In a string tuner, a large gear drives a worm through one common shaft. That shaft is the task; one is built a year.

All positions run backwards from the front face of the front bearing:

| Neighbour | From | To |
|---|---|---|
| Bearing 6900, bore 10 mm | 0 | 6 |
| Worm, bore 10 mm | 6 | 48 |
| Bearing 6900 | 48 | 54 |
| Gear, bore 10.02 mm | 87 | 107 |

- The worm has a cross hole for a 3 mm pin at 42 mm, the gear at 101 mm.
- The worm's end faces bear on the bearings' inner rings and pass on its thrust of 256 N.
- Torque between gear and worm is up to 2 N m in tuning, in both directions, at 6 rpm. If the worm jams, the motor puts up to 10.6 N m on the shaft.
- The gear must come off for service.
- Indoor use; the shaft's ends are exposed and unpainted.

The worm's own end faces pass the thrust to the bearings, so the shaft needs no shoulder or groove. It stays a plain rod, 10 mm in diameter as all four bores ask, and everything slides on from an end.

It is turned from 304 bar between collet and centre, which keeps bearings and gear on one axis. The centre's small hole isn't drawn and may stay in the end. The diameter is held between 9.982 and 9.991 mm, since a bearing's bore may be 0.008 mm under 10 mm, which is 9.992 mm. Its 108 mm length leaves 1 mm in front of the first bearing and ends flush with the gear. Both ends have a 0.5 mm chamfer to start the bearings.

Two cross holes, reamed 0.02 mm under the 3 mm pins, grip them and carry the torque both ways without play. They are the weakest sections in twist: 2 N m over about 146 mm³ is 14 MPa, and the 10.6 N m of a jam is 73 MPa. 304 yields in shear at about 120 MPa, so it needs no hardening. The races don't slide on the shaft either. Driving out one pin frees the gear, but the string must be slackened first: the worm doesn't lock itself, and only the motor's brake holds the string, through this gear. Then the motor comes off with its plate and pinion, since the pinion's hub would stop the gear after 13 mm of the 20 mm it needs to leave the shaft.

CAD program (build123d, mm):

```python
"""Worm shaft. z runs backwards from its front end, 1 mm in front of the front bearing, so the cross holes lie at z = 43 and 102.

The values named _Y count from 2 mm behind the front bearing's front face.
"""

import math
from collections import namedtuple
from build123d import *

PITCH = {3: 0.5, 4: 0.7, 5: 0.8, 6: 1, 8: 1.25, 12: 1.75}
RIVET_NUT_HEAD = 8
PRESS = 0.02  # holes for pins and bearings are so much under size
SLOT_GIVE = 2
CHAMFER = 0.5
BEARING_6900 = (10, 13.8, 22, 6)
CLIP_GROOVE = (10, 1.25)
WORM_PIN_Y = 40
PIN_D = 3
BLOCK_Y = (4, 46)
GEAR_Y = 85
GEAR_W = 8
GEAR_HUB_L = 12
WORM_SHAFT_D, WORM_SHAFT_Y = 10, BLOCK_Y[0] - BEARING_6900[3] - 1
WORM_SHAFT_L, GEAR_PIN_Y = GEAR_Y + GEAR_W + GEAR_HUB_L - WORM_SHAFT_Y, GEAR_Y + GEAR_W + GEAR_HUB_L / 2
Y = Vector(0, 1, 0)
UP = (Align.CENTER, Align.CENTER, Align.MIN)


def on(at, out, x=None):
    """The place at a point whose z axis points along out."""
    return Plane(origin=at, x_dir=x, z_dir=out).location


Drilling = namedtuple("Drilling", "at along d depth kind", defaults=("through",))
WORM_SHAFT_HOLES = [Drilling((0, WORM_SHAFT_D / 2, y - WORM_SHAFT_Y), -Y, PIN_D - PRESS, WORM_SHAFT_D, "reamed") for y in (WORM_PIN_Y, GEAR_PIN_Y)]


def drill(holes):
    """Cuts the listed holes from the part that is being built; a slot runs along y."""
    for hole in holes:
        if hole.kind == "slot":
            with BuildSketch(on(hole.at, hole.along, Y)) as slot:
                SlotCenterToCenter(SLOT_GIVE, hole.d)
            extrude(slot.sketch, hole.depth, dir=hole.along, mode=Mode.SUBTRACT)
            continue
        with Locations(on(hole.at, hole.along)):
            Cylinder(hole.d / 2, hole.depth, align=UP, mode=Mode.SUBTRACT)
            if hole.kind == "sunk":
                Cone(RIVET_NUT_HEAD / 2, 0, RIVET_NUT_HEAD / 2, align=UP, mode=Mode.SUBTRACT)
            if hole.kind in ("blind", "socket"):
                core, deep = ((hole.d - PITCH[hole.d]) / 2, hole.depth + 3 * PITCH[hole.d]) if hole.kind == "blind" else (round(hole.d) / 2 - 0.1, hole.depth + 1)
                Cylinder(core, deep, align=UP, mode=Mode.SUBTRACT)
                with Locations((0, 0, deep)):
                    Cone(core, 0, point(2 * core), align=UP, mode=Mode.SUBTRACT)


def point(d):
    """Length of a 118 degree drill point."""
    return d / 2 / math.tan(math.radians(59))


def turned(*outline):
    """Half section of a round piece about z, from (diameter, z) corners."""
    with BuildSketch(Plane.XZ) as half:
        Polygon(*[(d / 2, z) for d, z in outline], align=None)
    return half.sketch


d = WORM_SHAFT_D
length = WORM_SHAFT_L
holes = WORM_SHAFT_HOLES
groove = None

with BuildPart() as rod:
    Cylinder(d / 2, length, align=UP)
    chamfer(rod.edges().filter_by(GeomType.CIRCLE), CHAMFER)
    if groove:
        revolve(turned((CLIP_GROOVE[0], groove), (d, groove), (d, groove + CLIP_GROOVE[1]), (CLIP_GROOVE[0], groove + CLIP_GROOVE[1])), Axis.Z, mode=Mode.SUBTRACT)
    drill(holes)

result = rod.part
```
